At the top of a valve's neck, the stem needs a guide that also serves as the sealing surface for its two O-rings. Water at up to 16 bar and 110 C stands below them.

Heights are from the shoulder the part rests on:
- Neck: 21 mm bore, iron, open at the top, 20 mm deep. A clip on the stem lies across the top, so nothing may stand above 20.
- Stem: 16.9 mm, turning a quarter turn about 20 times a day.
- O-rings: 1.5 mm cord in 14.6 mm grooves, centred at 6.5 and 14.5. They enter from above with the stem.
- The part must stay put without other fixings.

Quantity: 4,000 a year.

A wrapped bush would be cheaper, but its seam would be a leak path under the O-rings. This one is therefore turned from solid CuSn12 bronze, which runs well on a steel stem in water.

The outside is 21.06 mm, a 0.06 mm press fit in the neck. Pressing closes the 17 mm bore by about 0.04 mm and leaves some 0.06 mm of play on the stem. The length is the full 20 mm, so both O-rings run inside it and the top is flush for the clip.

The bore opens by 0.5 mm a side over the top 1.5 mm. That slope leads the O-rings in without cutting them. Small 0.3 mm chamfers outside start the press fit.

CAD program (build123d, mm):

```python
"""Neck bush."""

from build123d import *

STEM_D = 17
BUSH_D, BUSH_L, BUSH_TIGHT = 21, 20, 0.06


def outline(corners):
    """A face in the open sketch from corners (u, v) or (u, v, radius)."""
    area = sum(a[0] * b[1] - a[1] * b[0] for a, b in zip(corners, [*corners[1:], corners[0]]))
    face = Face(Wire.make_polygon([c[:2] for c in corners][::1 if area > 0 else -1]))
    for u, v, radius in (c for c in corners if len(c) == 3):
        face = face.fillet_2d(radius, [face.vertices().sort_by_distance((u, v, 0))[0]])
    return add(face)


def bush_profile():
    inside, outside = STEM_D / 2, (BUSH_D + BUSH_TIGHT) / 2
    return [(inside, 0), (outside - 0.3, 0), (outside, 0.3), (outside, BUSH_L - 0.3), (outside - 0.3, BUSH_L), (inside + 0.5, BUSH_L), (inside, BUSH_L - 1.5)]


points = bush_profile()
axis = Axis.Z

with BuildPart() as part:
    with BuildSketch(Plane.XZ if axis == Axis.Z else Plane((0, 0, 0), (0, 1, 0), (0, 0, -1))):
        outline(points)
    revolve(axis=axis)

result = part.part
```
